- Pivot of a cabinet door; there are two, one above the other. It must come out by hand tools so that the door can be taken off.
- It passes, from the top, through a fixed lug 4 mm thick, 0.5 mm of play, the door's knuckle 16 mm long, a 1 mm thrust washer and a second lug of 4 mm. All bores are 5.2 mm, but the washer's is 5.3.
- The thrust washer carries the door's weight, not this part.
- Room: the back of the door lies 5.5 mm from the axis.
- It goes in from above, with the door open, and must not fall out or work upward.
- Side load: at most about 220 N at the lower hinge, when someone pushes the open door against its stop with 50 N. Each lug takes half.
- Swing 105°, indoors, seldom greased. 2,400 a year.

The stack is 4 + 0.5 + 16 + 1 + 4 = 25.5 mm. I give the pin a grip of 26 mm, so it keeps 0.5 mm of end play and never clamps the hinge.

An 8 mm head, 2 mm thick, rests on the upper lug, so gravity keeps the pin in even if its clip is lost. At the lower end a groove of 4 mm diameter, 0.75 mm wide, takes a standard retaining clip, which comes off with a screwdriver. The head stays 1.5 mm clear of the door's back.

The shank is 5 mm. If it spans the lugs' middles, 21.5 mm apart, with the load spread along the knuckle, bending is 110 × 6.75 / 12.3 = 60 MPa, low for this steel. The groove lies outside the lugs and carries none of it.

Head, shank and groove are turned from bar in one set-up; free-cutting steel suits that. Both ends are chamfered 0.5 mm, and zinc keeps off rust.

The part in build123d (millimetres):

```python
"""Hinge pin."""

from build123d import *

PIN_D = 5
EYE_T = 4
KNUCKLE_L = 16
THRUST_T, HINGE_PLAY = 1, 0.5
HINGE_TOP, HINGE_BOTTOM = KNUCKLE_L / 2 + HINGE_PLAY + EYE_T, -KNUCKLE_L / 2 - THRUST_T - EYE_T  # from the middle of the knuckle
PIN_HEAD, PIN_GROOVE, PIN_CHAMFER = (8, 2), (4, 0.75), 0.5  # diameter and length; the groove takes a DIN 6799 clip 4
PIN_GRIP = HINGE_TOP - HINGE_BOTTOM + HINGE_PLAY
PIN_TAIL = 3  # beyond the grip
CUT = Mode.SUBTRACT


def boss(d, z, places=((0, 0),), mode=Mode.ADD):
    """Round bosses or bores along z."""
    with Locations(*[(x, y, sum(z) / 2) for x, y in places]):
        Cylinder(d / 2, abs(z[1] - z[0]), mode=mode)


grip = PIN_GRIP

with BuildPart() as pin:
    boss(PIN_HEAD[0], (0, PIN_HEAD[1]))
    boss(PIN_D, (0, -grip - PIN_TAIL))
    chamfer(pin.edges().group_by(Axis.Z)[0] + pin.edges().group_by(Axis.Z)[-1], PIN_CHAMFER)
    with BuildSketch(Plane.XY.offset(-grip)):
        Circle(PIN_D)
        Circle(PIN_GROOVE[0] / 2, mode=CUT)
    extrude(amount=-PIN_GROOVE[1], mode=CUT)

result = pin.part
```
